A white drone cover looks much the same from every side in the air. We want a dark panel on each of its two side slopes, so that the pilot can tell side from nose.

The slope is a flat, six-cornered face. Measured from the middle of its upper edge, down the slope and then along it, the corners lie at (0, ±113), (43, ±132) and (123, ±67) mm. All its edges are rounded with a 13 mm radius, and the panel has to stay on the flat part. The cover is 1.6 mm ASA sheet and is lifted off by hand, so weight matters.

The only loads are wind and handling. Expect sun, rain and spray chemicals. Two per machine make 120 a year.

The panel only has to be seen and stay on, so it is a thin flat sheet bonded to the slope. Dark phenolic laminate, 0.8 mm thick, stands the wet and needs no paint. It is routed to outline, with nothing to form.

The shape repeats the slope's six corners at a smaller size. It runs from 19 to 103 mm down the slope and is 214 mm long at its widest. That leaves a white band of about 20 mm all round. The rounding takes less than 10 mm of the face at any edge, so the whole panel lies flat and the glue line stays even.

The area is about 145 cm², so each panel weighs some 16 g (145 x 0.08 x 1.4). The corners are rounded by 2 mm so that they do not catch a cloth or start to peel.

CAD program (CadQuery, mm):

```python
"""Canopy panel."""

import cadquery as cq

PANEL = [(19, 96), (40, 107), (103, 56)]  # down the slope from the roof's edge, and along it
PANEL_T = 0.8

panel = (
    cq.Workplane("XY")
    .polyline([(x, -y) for x, y in PANEL] + [(x, y) for x, y in reversed(PANEL)])
    .close()
    .extrude(PANEL_T)
    .edges("|Z")
    .fillet(2)
)

result = panel
```
